We need a fixed bearing for the closed end of a hot brass roller, carried by the upturned end of a cast iron arm. Datum: the arm's inner face, on the roller's axis.

The arm's end is 7 mm thick, with a reamed 9 mm hole through it, countersunk on the outside for an M6 × 16 screw. The roller has a socket 19 mm in diameter and 12 mm deep. Its end face must run 1.5 mm from the arm, with 0.3 mm of that as end play. A heating rod in the bore beyond needs the socket's last millimetre kept free.

The roller turns by hand at up to about 180 °C, without oil, and puts about 70 N across the bearing. There is no room for a cutter between the arm's end and the frame's upright, 156 mm away. Quantity: 3,000 a year.

A stud cast on the arm could not be machined, because no cutter gets in behind the arm's end. So it is a separate piece, turned from free-cutting steel bar and blackened.

An 8.97 mm spigot, 2.5 mm long, centres it in the reamed hole. A 21 mm collar, 1.2 mm thick, seats on the arm and holds the roller's end off it; the remaining 0.3 mm is the end play. The bearing is 18.8 mm in diameter and 11 mm long. That gives 0.2 mm of play for dry running, and stops short of the socket's floor.

An M6 thread runs right through, so the countersunk screw pulls the collar tight from outside, with about 11 mm of thread engaged. Both ends have 0.5 mm chamfers, which lead the stud into the hole and the socket.

The part in FreeCAD (millimetres):

```python
"""Roller stud. Z = 0 is the collar's face toward the roller, 1.2 mm from the arm's inner face; Z runs into the socket."""

import FreeCAD as App
import Part
from FreeCAD import Vector

END_PLAY = 0.3
CLOSE_PLAY = 0.03  # in seats that a screw holds
M6 = 6
FLUTED = 150
LEFT_FACE = -FLUTED / 2 - END_PLAY
LEAD_IN = 0.5
STUD_D = 18.8
STUD_LENGTH, STUD_COLLAR, SPIGOT_HOLE, SPIGOT_LENGTH = 11, 21, 9, 2.5
NOSE_IN = -76.5

back, spigot = NOSE_IN - LEFT_FACE, (SPIGOT_HOLE - CLOSE_PLAY) / 2
bottom = back - SPIGOT_LENGTH
stud = Part.makeCylinder(spigot, SPIGOT_LENGTH, Vector(0, 0, bottom))
stud = stud.fuse(Part.makeCylinder(STUD_COLLAR / 2, -back, Vector(0, 0, back)))
stud = stud.fuse(Part.makeCylinder(STUD_D / 2, STUD_LENGTH)).removeSplitter()

ends = [e for e in stud.Edges if min(abs(e.CenterOfMass.z - z) for z in (bottom, STUD_LENGTH)) < 1e-4]
stud = stud.makeChamfer(LEAD_IN, ends)
stud = stud.cut(Part.makeCylinder(M6 / 2, STUD_LENGTH - bottom + 2, Vector(0, 0, bottom - 1)))

result = stud
Part.show(result)
```
